Four places in an autoclave's door and lock need the same bearing, which makes 2,400 a year. Each sits in a steel plate 20 mm thick with an accurate 20 mm hole, and turns on a hardened vertical pin of 15.9 mm. The plate works between two steel cheeks 22 mm apart.

The bearing must also carry the weight of the door or arm, and keep plate and cheek from rubbing. Under steam pressure each one holds up to 9.1 kN across the pin, standing still. It moves only without pressure: 100 degrees at the door, 16 degrees at the lock. Expect about 100 °C, damp air and no regular greasing.

High load at rest and slow, unloaded movement suit a plain phosphor bronze bush, which also stands damp. The pressure is 9,100 / (16 x 20.5) = 28 MPa.

A flange 26 mm across and 1 mm thick takes the weight. It fills half of the 2 mm between plate and cheeks and leaves 1 mm of play on the other side. The sleeve is 19.5 mm long, so it ends 0.5 mm inside the plate and cannot rub there.

The outside is 20.06 mm, a press fit in the 20 mm hole. Pressing closes the 16 mm bore by up to about 0.06 mm, which still leaves some 0.04 mm round the pin. A 0.5 mm chamfer leads the sleeve in.

Seat and bore are turned in one chucking, so they run true to each other. The flange is faced in a second.

The model, in build123d:

```python
"""Bush."""

from build123d import *

LUG_T = 20
PIN_D = 16
BUSH_D = 20


def outline(points, plane=Plane.XY):
    """A polygon; a third number rounds that corner."""
    with BuildSketch(plane) as s:
        Polygon(*[p[:2] for p in points], align=None)
        for u, v, r in (p for p in points if len(p) > 2 and p[2]):
            fillet(s.vertices().sort_by_distance((u, v, 0))[0], r)
    return s.sketch


def turned(points, mode=Mode.ADD):
    revolve(outline(points, Plane.XZ), Axis.Z, mode=mode)


BUSH_FIT, BUSH_FLANGE, BUSH_L = BUSH_D + 0.06, (26, 1), LUG_T - 0.5

r, (d, t) = BUSH_FIT / 2, BUSH_FLANGE
with BuildPart() as p:
    turned([(PIN_D / 2, t), (d / 2, t), (d / 2, 0), (r, 0), (r, 0.5 - BUSH_L), (r - 0.5, -BUSH_L), (PIN_D / 2, -BUSH_L)])

result = p.part
```
